- Carries the lower run of a rubber-treaded track belt between its main wheels.
- Datum: the belt's middle plane and the roller's fixed axis, which lies 21 mm above the belt's inner face.
- The belt is 102 mm wide. Lugs along its middle are 14.5 mm wide and 5 mm high and must pass freely.
- The side plates' inner faces are at ±53.5 mm.
- Two sealed bearings, 12 × 28 × 8, with their outer faces at ±50 mm. A Ø16 sleeve joins their inner rings.
- Worst load: one track's whole share of the robot, 410 N, on one roller as it crosses a ridge.
- Speed: about 310 rpm. Wet, dusty, −10 to 50 °C.
- 600 a year, kept light.

The axis height gives the radius: 21 mm, so Ø42. The roller is 100 mm long, flush with the bearings and 3.5 mm short of each plate.

A groove 15 mm wide and Ø30 at its floor lets the lugs through with 0.25 mm at each side and 1 mm below. It also guides the belt.

Plastic would be lighter, but acetal grows about 0.12 mm across a 28 mm seat over 40 K and would let go of the bearings. In 6061 the Ø27.98 seats hold them by a 0.02 mm press. They are 8 mm deep, against a shoulder.

Between the seats the bore is Ø25, to save weight. The thinnest wall, under the groove, is 2.5 mm. With 410 N at mid-length it sees 410 × 92 / 4 / 1,372 = 7 MPa.

The roller is turned from a billet.

CAD program (CadQuery, mm):

```python
"""Support roller. Its axis is z, with one end face at z = 0 and the belt's middle plane at z = 50."""

import cadquery as cq

LEAD_IN = 0.5
BEARINGS = {"6001": (12, 17.1, 28, 8)}  # bore, inner ring, outside, width
WHEEL_W, LUG_GROOVE = 100, 15
ROLLER_R = 21
SEAT_6001 = round(BEARINGS["6001"][2] - 0.02, 2)
SEAT_DEPTH = BEARINGS["6001"][3]
GROOVE_D = 30
BORE_D = 25

groove = (
    cq.Workplane("XY", origin=(0, 0, (WHEEL_W - LUG_GROOVE) / 2))
    .circle(ROLLER_R + 1)
    .circle(GROOVE_D / 2)
    .extrude(LUG_GROOVE)
)

result = (
    cq.Workplane("XY")
    .circle(ROLLER_R)
    .circle(BORE_D / 2)
    .extrude(WHEEL_W)
    .cut(groove)
    .faces(">Z").workplane(origin=(0, 0, WHEEL_W)).hole(SEAT_6001, SEAT_DEPTH)
    .faces("<Z").workplane(origin=(0, 0, 0)).hole(SEAT_6001, SEAT_DEPTH)
    .faces("<Z or >Z").edges().chamfer(LEAD_IN)
)
```
